This is the shin's half of an exoskeleton's right ankle hinge. From the ankle's axis, x forward and y up, a steel foot stirrup 5 mm thick turns on an 8 mm pin, from 25° toe down to 15° toe up. Its rear horn ends 37 mm behind the axis, with its top edge 1.8 mm below it, and must be stopped at toe down. At x = -28 a 10 mm ball rests on that horn under a 9.8 mm spring and an M12 x 10 screw, which ends at y = 75. At x = 28 an M10 x 25 screw stops the front horn, its tip set from y = 5 to 12; it takes 5.6 kN from a 153 N m moment. The pin runs in flanged bushes, 10 mm outside, and its 15 mm head faces the wearer. The shank bar, 40 x 14 mm, ends at y = 24, has M8 threads at y = 36 and 56, and must lie flush on the wearer's side. Sweat and dirt. 100 a year.

Everything here crosses at right angles, so I mill the fork from 7075-T6 plate in four set-ups and anodise it. It is 20 mm thick: 14 for the bar's socket and 6 for the floor under the M8 heads. If those two screws took the whole 153 N m alone, at 20 mm apart, each would press on the floor's hole with 7.6 kN, or 158 MPa.

A 5.4 mm slot takes the stirrup. Its roof at y = 14 is the toe-down stop, where the rear horn arrives at 25°.

The rear channel rises to y = 76, just over the spring's screw, and its 10.2 mm bore runs out at the bottom. The front channel needs only 38 mm of height; even with the stop screw at its lowest, 16 mm of full thread holds it. On the wearer's side a well 16 mm wide and 2.7 deep sinks the pin's head. The socket is 40.3 mm wide, and its 5.5 mm corners lie below the bar's end, so the bar's square corners clear them.

The model, in CadQuery:

```python
"""Right ankle fork. The shank bar lies flush in a socket on the wearer's side."""

from math import radians, tan
import cadquery as cq

BAR_W, BAR_T, BAR_PLAY = 40, 14, 0.3  # sliding bars, and their play in a channel
PITCH = {3: 0.5, 4: 0.7, 5: 0.8, 6: 1, 8: 1.25, 10: 1.5, 12: 1.75}
CLEAR = {3: 3.4, 4: 4.5, 5: 5.5, 6: 6.6, 8: 9}  # ISO 273, medium
POINT = 0.5 / tan(radians(70))  # a drill's point, in diameters

FORK_SCREWS = (36, 56)  # above the ankle's axis
FORK_W, FORK_T, FORK_NOSE, FORK_SLOT, FORK_ROOF = 72, 20, 14, 5.4, 14
FORK_H, FORK_TANG, FORK_BOSS, FORK_SOCKET = 76, 65, 38, 18.5  # tops of spring channel, tang and stop channel; foot of the bar's socket
BUSH = (10, 5.5, 15, 1)
PIN_WELL = (16, 2.7)
CHANNEL_X = 28
PRELOAD_SCREW, STOP_SCREW = (12, 10), (10, 25)
SPRING_BORE, SPRING_DEPTH, SPRING_THREAD = 10.2, 88, 18


def turned(mouth, *profile):
    """A solid of revolution about y from (radius, y) corners, measured from its mouth."""
    return cq.Workplane("XY", origin=mouth).polyline(profile).close().revolve(360, (0, 0, 0), (0, 1, 0))


def rounded(thickness, *corners):
    """A plate, centred on z = 0, from a polygon of (x, y, corner radius)."""
    plate = cq.Workplane("XY").polyline([c[:2] for c in corners]).close().extrude(thickness / 2, both=True)
    for x, y, r in corners:
        plate = plate.edges(cq.selectors.NearestToPointSelector((x, y, 0))).fillet(r)
    return plate


half, socket = FORK_W / 2, (BAR_W + BAR_PLAY) / 2
fork = rounded(
    FORK_T,
    (-half, -6, 4), (-FORK_NOSE, -FORK_NOSE, 14), (FORK_NOSE, -FORK_NOSE, 14), (half, -6, 4), (half, FORK_BOSS, 1), (14, FORK_BOSS, 5.5), (14, FORK_TANG, 6),
    (-socket, FORK_TANG, 5.5), (-socket, FORK_H, 1), (-half, FORK_H, 1),
)

# socket of the bar
fork = fork.cut(
    cq.Workplane("XY", origin=(0, FORK_SOCKET, -FORK_T / 2))
    .box(2 * socket, FORK_H, BAR_T, centered=(True, False, False))
    .edges("|Z").fillet(5.5)
)

# slot under the roof
fork = fork.cut(cq.Workplane("XY", origin=(0, FORK_ROOF - FORK_H / 2, 0)).box(FORK_W, FORK_H, FORK_SLOT))

# spring channel
thread, bore = PRELOAD_SCREW[0] / 2, SPRING_BORE / 2
fork = fork.cut(turned(
    (-CHANNEL_X, FORK_H, 0),
    (0, 0), (thread, 0), (thread, -SPRING_THREAD), (bore, -SPRING_THREAD), (bore, -SPRING_DEPTH), (0, -SPRING_DEPTH - POINT * SPRING_BORE),
))

# stop channel, tapped in a blind pilot hole
r, depth = STOP_SCREW[0] / 2, FORK_BOSS - 3
drill, deep = STOP_SCREW[0] - PITCH[STOP_SCREW[0]], depth + 3 * PITCH[STOP_SCREW[0]]
fork = fork.cut(turned(
    (CHANNEL_X, FORK_BOSS, 0),
    (0, 0), (r, 0), (r, -depth), (drill / 2, -depth), (drill / 2, -deep), (0, -deep - POINT * drill),
))

# bushes and bar screws, from the wearer's side
inner = cq.Workplane(cq.Plane(origin=(0, 0, -FORK_T / 2), xDir=(1, 0, 0), normal=(0, 0, -1)))
fork = fork.copyWorkplane(inner).cboreHole(BUSH[0], *PIN_WELL)
fork = fork.copyWorkplane(inner).pushPoints([(0, -h) for h in FORK_SCREWS]).hole(CLEAR[8])

result = fork
```
